In our bottle gripper only the left jaw is driven through its half turn. The right jaw's holder has to follow it within about half a degree, and carry its own pad.

From the neck's centre, with x to the right, y towards the carousel and z towards the bottle's body: the left jaw reaches over with a tongue from z = −14.5 to −12. A plastic button in it, 4.5 mm over its two faces and 2.8 mm across each, stands at (5, 27.5) when gripping and near (−4.3, 27.5) when open. Contact must last over that travel.

The holder turns about x in 12 mm bushes between x = 28 and 37.1, followed by a 0.6 mm wave washer and a cap with a 7.9 mm pilot. The pad rests on z = −3.5 and against x = 19.5, with M3 threads at (16.4, ±11.5). The bottle's bead is 28 mm in diameter. Arm parts reach up to z = −21.

Grip load 40 N; hot disinfectant; 300 a year.

To follow the tongue in both directions, the holder must enclose it. Two cheeks, each 1.75 mm thick, straddle it with a 5 mm slot between them. The button's 4.5 mm then has 0.25 mm of play a side. At 27.5 mm from the axis that is 0.25/27.5 rad, or half a degree.

The cheeks run across to about x = −6, so the button's whole face is still between them when the jaws are open. The lower one ends at z = −17.5, clear of the arm parts. A 28.4 mm bore keeps the block off the bottle's bead.

The slot, the pad's seat and the journal need a true relation, so all are cut from one piece of 316: milled, with the 9.7 mm long journal turned. The journal's end is recessed and tapped M4 for the cap. The lower outer corner is milled away, which saves mass and lets water out.

CAD program (CadQuery, mm):

```python
"""Right jaw holder."""

import cadquery as cq

BUSH_RUN = 0.11  # in a pressed bush, whose bore closes by 0.045 as it goes in and by up to 0.03 more at 85 C
LEAD_IN = 0.4
PITCH = {3: 0.5, 4: 0.7, 5: 0.8, 6: 1.0}
CLEAR_M3 = 3.4
HUB_L = 7.5
BEAD_D = 28
FINISH_H = 17
HEADROOM = 3.5  # from the rim to the tongue, whose edge stays outside the mouth
FINISH_ROOM = BEAD_D + 0.4  # only the lips grip: bead and thread stand free in the pads and the holders
HOLD_IN, HOLD_STEP, HOLD_OUT = 13.2, 19.5, 28
JAW_HALF, JAW_TOP, JAW_SEAT, JAW_BOTTOM = 16.5, 11, -3.5, -17.5
HOLD_EDGE, HOLD_CORNER, HOLD_FILLET = 0.4, 1.5, 3
CUT_IN, CUT_WALL, CUT_FLOOR, CUT_HALF, CUT_STEP, CUT_R = 15.7, 2, -6.5, 8.3, 19.8, 2.7
PAD_SCREW = (16.4, 11.5)
RING_Z = 6
RING_T = 2.5
TONGUE_T, TONGUE_ROOM, CHEEK_T = 2.5, 1.25, 1.75  # the room lets tongue and slot stand askew while the jaws are not parallel
TONGUE_TOP = RING_Z + RING_T - FINISH_H - HEADROOM
TONGUE_Z = TONGUE_TOP - TONGUE_T
SLOT_Z, SLOT_W = TONGUE_Z - TONGUE_ROOM, TONGUE_T + 2 * TONGUE_ROOM
CHEEK_TOP = SLOT_Z + SLOT_W + CHEEK_T
CHEEKS = [(HOLD_IN, 9, 6), (6, 19.5, HOLD_FILLET), (-6.7, 19.5, 1.5), (-5.7, 32, 1.5), (11, 32, 3), (19.5, JAW_HALF, HOLD_FILLET)]
SLOT_ROOT = [(12.3, 7), (17, 30)]
JOURNAL_D = 12
HUB_FLANGE_T = 0.8
WAVE_FITTED = 0.6
JOURNAL_L = HUB_L + 2 * HUB_FLANGE_T + WAVE_FITTED
CAP_PILOT_D = 8
CAP_RECESS = 1.8
CAP_THREAD, CAP_DRILL = 10, 11.5  # from the journal's end


def rounded(corners):
    """A polygon of corners (x, y, radius)."""
    points = [c[:2] for c in corners]
    sketch = cq.Sketch().polygon(points + points[:1])
    for x, y, radius in corners:
        if radius:
            sketch = sketch.reset().vertices(cq.selectors.NearestToPointSelector((x, y, 0))).fillet(radius)
    return sketch.reset()


def holder_outline(plate=()):
    """The holder's block, with the corners of the plate that grows from it."""
    inner = plate or [(HOLD_IN, JAW_HALF, 0)]
    return rounded([(HOLD_OUT, JAW_HALF, 0), (HOLD_OUT, -JAW_HALF, 0), (HOLD_IN, -JAW_HALF, HOLD_CORNER), *inner])


def cutaway_outline():
    """It runs out through the holder's outer and rear faces."""
    a, b, c, front, rear = CUT_IN, CUT_STEP, HOLD_OUT + CUT_R, CUT_WALL - JAW_HALF, JAW_HALF + 2 * CUT_R
    return rounded([(a, CUT_HALF, CUT_R), (b, CUT_HALF, 1.2), (b, rear, CUT_R), (c, rear, CUT_R), (c, front, CUT_R), (b, front, CUT_R), (b, -CUT_HALF, 1.2), (a, -CUT_HALF, CUT_R)])


JOURNAL_END = HOLD_OUT + JOURNAL_L
JOURNAL_R = (JOURNAL_D - BUSH_RUN) / 2
JOURNAL_PROFILE = [(HOLD_OUT, 0), (HOLD_OUT, JOURNAL_R), (JOURNAL_END - LEAD_IN, JOURNAL_R), (JOURNAL_END, JOURNAL_R - LEAD_IN), (JOURNAL_END, 0)]


def holder_block():
    upper = (
        cq.Workplane("XY", origin=((HOLD_STEP + HOLD_OUT) / 2, 0, JAW_SEAT))
        .box(HOLD_OUT - HOLD_STEP, 2 * JAW_HALF, JAW_TOP - JAW_SEAT, centered=(True, True, False))
        .faces(">Z").edges().chamfer(HOLD_EDGE)
    )
    journal = cq.Workplane("XY").polyline(JOURNAL_PROFILE).close().revolve(360, (0, 0, 0), (1, 0, 0))
    return (
        cq.Workplane("XY", origin=(0, 0, JAW_BOTTOM))
        .placeSketch(holder_outline())
        .extrude(JAW_SEAT - JAW_BOTTOM)
        .union(upper)
        .union(journal)
    )


def cut_hollows(body):
    """What is cut from either holder"""
    bottom = cq.Workplane("XY", origin=(0, 0, JAW_BOTTOM))
    x, y = PAD_SCREW
    body = (
        body
        .cut(bottom.placeSketch(cutaway_outline()).extrude(CUT_FLOOR - JAW_BOTTOM))
        .cut(bottom.pushPoints([(x, -y), (x, y)]).circle(CLEAR_M3 / 2).extrude(JAW_SEAT - JAW_BOTTOM))
        .cut(cq.Workplane("XY", origin=(0, 0, TONGUE_TOP)).circle(FINISH_ROOM / 2).extrude(JAW_TOP))
    )
    for diameter, depth in [(CAP_PILOT_D, CAP_RECESS), (4, CAP_THREAD), (4 - PITCH[4], CAP_DRILL)]:
        body = body.cut(cq.Workplane("YZ", origin=(JOURNAL_END, 0, 0)).circle(diameter / 2).extrude(-depth))
    return body


cheeks = (
    cq.Workplane("XY", origin=(0, 0, JAW_BOTTOM))
    .placeSketch(holder_outline(CHEEKS))
    .extrude(CHEEK_TOP - JAW_BOTTOM)
)
slot = (  # the slot that takes the left holder's tongue
    cq.Workplane("XY", origin=(0, 0, SLOT_Z))
    .polyline([*SLOT_ROOT, (0, 3 * JAW_HALF), (-JAW_HALF, 2 * JAW_HALF), (-JAW_HALF, 0)])
    .close()
    .extrude(SLOT_W)
)
holder = holder_block().union(cheeks).cut(slot)

result = cut_hollows(holder)
```
